Datum: floor, midway between the axles; y rearward, z up.
- Upper body of a toy tank; takes a child's 100 N lean. 50,000 a year, indoors.
- Lower body (tub): meets it at z 36, 115 wide, y -123 to 119. Six pillars with 5.85 recesses and 2.6 mm screws: (±43, -62) and (±43, 24) at z 63, (±24, 106) at z 53.
- Camera lift: hangs from three lugs, tops at z 80, at (-17, 49), (-1, 66), (31, 46).
- Its arm and link, 18.6 wide, pivot at y 49 and y 25, about z 73, and fold forward to y -44, no lower than z 71 ahead of y 11.
- Lowered head: a bulge 68 wide, y -52 to -14, underside at z 82 rising to 85 in front.
- Aerial: 6.0 snap spigot at (-48.8, 92.5), foot at z 73, latching 2.15 below it.
- Lamps: x ±41, z 50, nose and tail.
- Grille: on the nose across the joint, up to z 48.5 and 39 wide, sunk 1.
- Through the joint at z 36 pass the 4 mm axles at y ±86, and the side pods' lugs, 7.6 wide, at y -28 and 8, up to z 38.3.
- Two panels, 1.3 thick: glued round the sides of the hump, the fixed rear end of the cockpit behind the lowered head.

It is a large visible cover with many posts, so I mould it in ABS, 2 mm thick, parted at z 36 with everything inside drawing downward.

The folding arm and link get a trough 21 mm wide, with its floor at z 69.5. Ahead of y 11.5 it is closed, which keeps dirt out; behind that it opens so that both can rise from the lift. Cavity and core meet at that end, so it leans 3.5°.

The head's bulge would hit the bonnet, so a shallow pocket follows its slope with 1 to 2 mm of air.

Nine posts, 5.6 mm at the tip, hang from the roof to the six pillars and three lugs. Their screw holes are cored up to the roof, so no root is solid. But the ring left round each hole is about 2 mm thick there, as thick as the roof, where 60% (1.2 mm) is usual, so faint sinks can show on the outer face. The mould needs a fine texture on the roof to hide them. The aerial's hole is 6.1 in a 2 mm wall, which its barbs can pass. The recesses for the lamps at nose and tail, and for the grille, face sideways and need side cores.

The part in CadQuery (millimetres):

```python
"""Shell."""

import math
import cadquery as cq

X, Y, Z = cq.Vector(1, 0, 0), cq.Vector(0, 1, 0), cq.Vector(0, 0, 1)
SIDES = (1, -1)
WALL = 2.0  # shell and tub
THIN = 1.6  # here it only sets INNER
DRAFT = 0.7
SHUT = 3.5  # draft of an edge along which a mould's halves shut on each other
INNER = THIN / 2  # radius of inside corners
PILOT = 2.1
BOSS = 5.6
AXLE_Y, AXLE_Z = 86.0, 36.0
SEAM = AXLE_Z
BELLY, SIDE = 16.0, 57.5
BODY_RINGS = [
    (48.5, 109.5, 105.0, 17, 13, BELLY, BELLY, BELLY, 0),
    (53.8, 116.0, 111.5, 23, 17, 18.0, 18.0, 18.0, 0),
    (56.5, 120.5, 116.0, 28, 20, 24.5, 24.5, 24.5, 0),
    (SIDE, 123.3, 119.0, 30, 21, SEAM, SEAM, SEAM, 0),
    (57.1, 122.5, 118.2, 31, 21, 46.0, 48.0, 46.0, 0),
    (56.4, 119.5, 116.0, 30, 19, 55.0, 60.0, 55.0, 0),
    (54.5, 114.5, 112.5, 19, 14, 64.0, 70.0, 62.0, 0.5),
    (50.5, 108.5, 108.5, 9, 9, 71.5, 77.0, 68.5, 0.5),
    (45.0, 103.0, 104.0, 4.3, 5, 76.0, 80.0, 73.0, 0.5),
    (42.0, 99.5, 99.0, 4.0, 4.5, 83.5, 81.5, 75.0, 5.0),
    (36.0, 90.0, 90.0, 3.6, 4, 88.0, 82.8, 76.5, 6.5),
    (24.0, 68.0, 68.0, 3, 3, 89.7, 83.5, 78.0, 6.0),
    (6.0, 20.0, 20.0, 2, 2, 85.6, 83.8, 82.0, 1.8),
]
RAMP_FOOT, RAMP_SLOPE = (27.5, 82.0), 39.0  # the hump's front face: y and z of its foot, degrees
RAMP_GROOVE = (12.0, 27.0, 2.4, 0.4)  # way up the ramp, half length, width, depth
HUMP_Y, HUMP_BASE, HUMP_HALF, HUMP_TAIL, HUMP_LEAN = 25.0, 66.0, 45.0, 83.0, 16.0
HUMP_CROWN = (54.0, 104.5, 14.0, 190.0, 125.0)  # y, z and fall of the top at the ramp; radii along and across
PANEL_ROOM = 1.35
SEAT_NOSE, SEAT_REAR, SEAT_HALF, SEAT_Z, SEAT_FALL = -57.5, -6.0, 37.5, 80.0, 4.0
SLOT_HALF, SLOT_NOSE, SLOT_OPEN, SLOT_REAR, SLOT_FLOOR, SLOT_TOP = 11.0, -48.5, 11.5, 49.5, 69.5, 110.0
TRIM_SUNK = 1.0
HEADLIGHT = [(22.5, 44.8), (27.5, 51.0), (35.0, 54.6), (54.4, 57.2), (51.7, 44.8)]  # x, z
TAIL_LIGHT = [(24.0, 44.8), (28.5, 51.3), (35.5, 54.8), (52.5, 56.5), (50.5, 44.8)]
LAMP_X = 41.0
LAMP_Z = 50.0
LAMP_HOLE = 7.6
GRILLE = [(-15.7, 23.3), (15.7, 23.3), (19.5, 48.5), (-19.5, 48.5)]
POD_Z = 37.5
POD_LUGS = (-28.0, 8.0)
POD_LUG_W = 7.6
POD_LUG_T = 1.6
TOWERS = [(s * x, y, z) for s in SIDES for x, y, z in ((43.0, -62.0, 63.0), (43.0, 24.0, 63.0), (24.0, 106.0, 53.0))]
AERIAL_AT = (-48.8, 92.5)
AERIAL_FOOT = 73.0
AERIAL_SPIGOT = 6.0
AXLE_D = 4.0
LIFT_EARS, LIFT_EAR_Z = [(-17.0, 49.0), (-1.0, 66.0), (31.0, 46.0)], 80.0
CAP_ROUND = 2.0


def tan(degrees):
    return math.tan(math.radians(degrees))


def peg(at, way, d, length, draft=0.0):
    """A round boss or hole of diameter d at its root, narrowing by the draft."""
    if draft:
        return cq.Solid.makeCone(d / 2, d / 2 - length * tan(draft), length, cq.Vector(at), way)
    return cq.Solid.makeCylinder(d / 2, length, cq.Vector(at), way)


def slab(x0, x1, y0, y1, z0, z1, draft=0.0, on=cq.Plane.XY()):
    """A rib, pad or pocket that has these sizes at z0 and narrows toward z1."""
    centre = on.toWorldCoords(((x0 + x1) / 2, (y0 + y1) / 2, z0))
    base = cq.Plane(centre, on.xDir, on.zDir * (1 if z1 > z0 else -1))
    return cq.Workplane(base).rect(abs(x1 - x0), abs(y1 - y0)).extrude(abs(z1 - z0), taper=draft)


def beyond(at, way, reach=400.0):
    """All that lies on one side of a plane."""
    return cq.Workplane(cq.Plane(at, X, way)).rect(reach, reach).extrude(reach)


def meets(body, at):
    """Height at which a line straight up from a point leaves a body."""
    return max(v.Z for v in cq.Edge.makeLine(at, at + Z * 60).intersect(body).Vertices())


def pilot(at, way, d, length):
    """A tapping screw's hole, a little over d at its mouth and narrowing so that its pin draws."""
    return peg(at, way, d + 0.08, length, DRAFT)


def pilot_to_roof(body, at, d):
    """A screw's hole in a post, cored up to the wall that the post hangs from."""
    top = min(meets(body, cq.Vector(at) + way * (d / 2)) for way in (X, -X, Y, -Y))
    return pilot(at, Z, d, top - at[2] + 0.2)


def ring_point(row, turn):
    """The point of a body ring that lies at an angle from the tail."""
    half, nose, tail, full_nose, full_tail, z_nose, z_mid, z_tail, rake = row
    across, along = math.sin(turn), math.cos(turn)
    reach, full, end, power = (tail, full_tail, z_tail + rake, 4) if along > 0 else (nose, full_nose, z_nose - rake, 6)
    r = 1.0 / max(abs(across), abs(along))
    for _ in range(20):
        u, v = (r * across) ** 2, abs(r * along) ** full
        r -= r * (u + v - 1) / (2 * u + full * v)
    return cq.Vector(half * r * across, reach * r * along, z_mid - rake * r * along + (end - z_mid) * abs(r * along) ** power)


def blended(rows, count):
    """Rings at even steps on curves through the given ones, as a function of their number 0 to count - 1."""
    steps = [sum((ring_point(b, k * math.pi / 16) - ring_point(a, k * math.pi / 16)).Length for k in range(17)) for a, b in zip(rows, rows[1:])]
    rates = [[(v - u) / h for u, v in zip(a, b)] for a, b, h in zip(rows, rows[1:], steps)]
    slopes = [rates[0], *([2 * p * q / (p + q) if p * q > 0 else 0 for p, q in zip(a, b)] for a, b in zip(rates, rates[1:])), rates[-1]]

    def row(i):
        s, k = i * sum(steps) / (count - 1), 0
        while k < len(steps) - 1 and s > steps[k]:
            s, k = s - steps[k], k + 1
        t, h = s / steps[k], steps[k]
        return [(1 + 2 * t) * (1 - t) ** 2 * a + t * (1 - t) ** 2 * h * p + t * t * (3 - 2 * t) * b + t * t * (t - 1) * h * q
                for a, b, p, q in zip(rows[k], rows[k + 1], slopes[k], slopes[k + 1])]
    return row


def hull_grid(rings=36, points=72):
    """Points of the body's skin, each with the way inward."""
    row, grid = blended(BODY_RINGS, rings), []
    turns = [t + 0.14 * math.sin(4 * t) for t in (2 * math.pi * k / points for k in range(points))]
    for i in range(rings):
        here, below, above = row(i), row(i - 0.3), row(i + 0.3)
        inward = lambda t: (ring_point(here, t + 0.01) - ring_point(here, t - 0.01)).cross(ring_point(above, t) - ring_point(below, t)).normalized()
        grid.append([(ring_point(here, t), Z if i == 0 else -Z if i == rings - 1 else inward(t)) for t in turns])
    return grid


def hull(inset=0.0):
    """The body's outer form, or the room that lies so much further in."""
    rings = []
    for ring in hull_grid():
        points = [p + way * inset for p, way in ring]
        curve = cq.Edge.makeSpline(points, periodic=True, parameters=list(range(len(points) + 1)))
        rings.append(cq.Wire.assembleEdges([curve]))
    return cq.Solid.makeLoft(rings)


def crown(y, z, fall, along, across, inset=0.0):
    """All that lies under a roof which is arched both ways and passes through y, z, falling to the rear."""
    centre = cq.Vector(0, y, z) - cq.Vector(0, tan(fall), 1).normalized() * along
    start = cq.Plane(centre, X, -Y).rotated((-fall + math.degrees(75 / along), 0, 0))
    edge = along - across + math.sqrt((across - inset) ** 2 - 55 ** 2)
    return (
        cq.Workplane(start)
        .moveTo(-55, edge)
        .threePointArc((0, along - inset), (55, edge))
        .lineTo(55, along - 75)
        .lineTo(-55, along - 75)
        .close()
        .revolve(math.degrees(170 / along), (0, 0, 0), (-1, 0, 0))
    )


def canopy_points(z, half, waist, end, full, run_on):
    """Plan of hump or seat: a rounded end, and sides that run straight on from the waist."""
    reach = abs(end - waist)
    curve = [ring_point((half, reach, reach, full, full, z, z, z, 0), math.pi * (0.5 - k / 20)) for k in range(21)]
    sides = [[cq.Vector(s * half, waist + (run_on - waist) * k / 5, z) for k in range(5, 0, -1)] for s in SIDES]
    return sides[0] + [cq.Vector(p.x, waist + math.copysign(p.y, end - waist), z) for p in curve] + sides[1][::-1]


def canopy(points):
    curve = cq.Edge.makeSpline(points, parameters=list(range(len(points))))
    return cq.Wire.assembleEdges([curve, cq.Edge.makeLine(points[-1], points[0])])


def ramp(inset=0.0):
    """All that lies in front of the hump's sloping face."""
    out = cq.Vector(0, -tan(RAMP_SLOPE), 1).normalized()
    return beyond(cq.Vector(0, *RAMP_FOOT) - out * inset, out)


def ramp_groove():
    up, half, wide, deep = RAMP_GROOVE
    face = cq.Plane((0, *RAMP_FOOT), (1, 0, 0), (0, -tan(RAMP_SLOPE), 1))
    return slab(-half, half, up - wide / 2, up + wide / 2, 0.1, -deep, 45, on=face)


def hump_sides(inset=0.0):
    lean = lambda h: inset + h * tan(HUMP_LEAN)
    rings = [canopy(canopy_points(HUMP_BASE + h, HUMP_HALF - lean(h), HUMP_Y, HUMP_Y + HUMP_TAIL - lean(h), 2.4, -10)) for h in (0, 45)]
    return cq.Workplane(obj=cq.Solid.makeLoft(rings, True))


def hump(inset, side_inset):
    """The fixed rear end of the cockpit."""
    form = hump_sides(side_inset).intersect(crown(*HUMP_CROWN, inset))
    if not inset:
        form = form.edges().filter(lambda e: e.BoundingBox().zmax > HUMP_BASE + 10).sort(lambda e: e.Length())[-1].fillet(CAP_ROUND)
    return form.cut(ramp(inset))


def seat(grown=0.0):
    """The shallow pocket in the mound that takes the lowered head."""
    floor = cq.Location(cq.Plane((0, SEAT_REAR, SEAT_Z - grown), (1, 0, 0), (0, tan(SEAT_FALL), 1)))
    rings = [canopy(canopy_points(h, SEAT_HALF + grown + h * 0.3, 0, SEAT_NOSE - SEAT_REAR - grown - h * 0.3, 2.8, 30)).moved(floor) for h in (0, 14)]
    pocket = cq.Workplane(obj=cq.Solid.makeLoft(rings, True))
    if not grown:
        pocket = pocket.edges("not %LINE").sort(lambda e: e.Center().z)[0].fillet(INNER)
    return pocket.cut(beyond((0, SEAT_REAR + grown * 0.35, SEAT_Z - grown), (0, 0.6, -0.8)))


def roof_slot(grown=0.0):
    """The trough in which link and arm lie."""
    trough = slab(-SLOT_HALF - grown, SLOT_HALF + grown, SLOT_NOSE - grown, SLOT_REAR, SLOT_TOP, SLOT_FLOOR - grown, DRAFT)
    return trough.faces("<Z").edges().fillet(WALL / 2 + grown)


def trough_end():
    """All that lies behind the leaning end of the trough, where the roof opens for link and arm."""
    return beyond((0, SLOT_OPEN, SLOT_FLOOR), (0, 1, -tan(SHUT)))


def body_form(inset=0.0):
    """The body with its hump, the aerial's pad and the head's seat."""
    pad = peg((*AERIAL_AT, AERIAL_FOOT - inset), -Z, 11.2 - 1.7 * inset, 22, -DRAFT * 2)
    form = hull(inset).fuse(hump(inset, PANEL_ROOM + inset).solids().val(), pad).cut(seat(inset).solids().val())
    return cq.Workplane(obj=form.Solids()[0]).clean()


def trim_prism(points, side, end):
    """A lamp (five points, the first three an arc) or the grille, run through the nose (end = -1) or the tail (1)."""
    points = [(side * x, z) for x, z in points]
    lamp = len(points) == 5
    outline = cq.Workplane("XZ", origin=(0, end * 92, 0)).moveTo(*points[0])
    if lamp:
        outline = outline.threePointArc(points[1], points[2])
    for point in points[3 if lamp else 1:]:
        outline = outline.lineTo(*point)
    prism = outline.close().extrude(-end * 45)
    return prism.edges("|Y").filter(lambda e: not lamp or math.dist((e.Center().x, e.Center().z), points[2]) > 1).fillet(0.7)


def recess(points, side, end, core):
    return trim_prism(points, side, end).cut(core).val()


def lamp_holes(end):
    return [peg((s * LAMP_X, end * 104, LAMP_Z), Y * end, LAMP_HOLE, 25) for s in SIDES]


def seam_notches():
    """Where the axles and the pods' lugs pass between shell and tub."""
    return [*(peg((s * 51, y, AXLE_Z), X * s, AXLE_D + 1.4, 9) for s in SIDES for y in (-AXLE_Y, AXLE_Y)),
            *(slab(s * 54, s * 60, y - POD_LUG_W / 2 - 0.4, y + POD_LUG_W / 2 + 0.4, SEAM, POD_Z + POD_LUG_T / 2 + 0.3, DRAFT).val() for s in SIDES for y in POD_LUGS)]


def inside_hump(e):
    mid = e.positionAt(0.5)
    return e.Length() > 30 and mid.z > SEAT_Z + 4 and mid.y > SEAT_REAR


def round_seat(e):
    mid = e.positionAt(0.5)
    return e.Length() > 30 and mid.y < 0 and (mid.y > SEAT_REAR / 2 or mid.z > SEAT_Z + 6)


def trough_rim(e):
    """Edges along which the trough's walls meet the roof."""
    mid = e.positionAt(0.5)
    return (e.Length() > 10 and min(e.startPoint().z, e.endPoint().z) > SLOT_FLOOR + 4
            and abs(mid.x) < SLOT_HALF + WALL and SLOT_NOSE - WALL - 0.1 < mid.y < SLOT_OPEN - 1)


def post_root(e):
    """Edges along which the posts meet the roof."""
    mid = e.positionAt(0.5)
    return e.geomType() != "LINE" and any(
        mid.z > z + 0.1 and abs(math.hypot(mid.x - x, mid.y - y) - BOSS / 2 - (mid.z - z) * tan(DRAFT)) < 0.02
        for x, y, z in posts)


def hump_foot(e):
    mid = e.positionAt(0.5)
    return e.Length() > 60 and mid.y > SLOT_REAR and HUMP_BASE < mid.z < SEAT_Z


def together(shapes):
    return cq.Compound.makeCompound(shapes)


posts = [*TOWERS, *((x, y, LIFT_EAR_Z) for x, y in LIFT_EARS)]
inner = body_form(WALL)
room = inner.edges().filter(inside_hump).fillet(WALL / 2).clean()
room = room.edges().filter(round_seat).fillet(0.3 * WALL).clean()
room = room.cut(roof_slot(WALL).cut(trough_end()))
room = room.edges().filter(trough_rim).fillet(WALL / 2).clean()
room = room.cut(together([peg(at, Z, BOSS, 30, -DRAFT) for at in posts]))  # for the tub and the lift unit
room = room.edges().filter(post_root).fillet(WALL / 4).clean()

core = hull(TRIM_SUNK)
trims = [recess(GRILLE, 1, -1, core), *(recess(points, s, end, core) for points, end in ((HEADLIGHT, -1), (TAIL_LIGHT, 1)) for s in SIDES)]

shell = body_form().edges().filter(hump_foot).fillet(INNER).clean()  # the hump's foot, behind the panels
shell = (
    shell.cut(beyond((0, 0, SEAM), -Z))
    .cut(room)
    .cut(roof_slot())
    .cut(ramp_groove())
    .cut(together([pilot_to_roof(inner.val(), at, PILOT) for at in posts]))
    .cut(together(trims))
    .cut(together([*lamp_holes(-1), *lamp_holes(1), *seam_notches()]))
    .cut(peg((*AERIAL_AT, AERIAL_FOOT + 1), -Z, AERIAL_SPIGOT + 0.1, WALL + 2))
)

result = shell
```
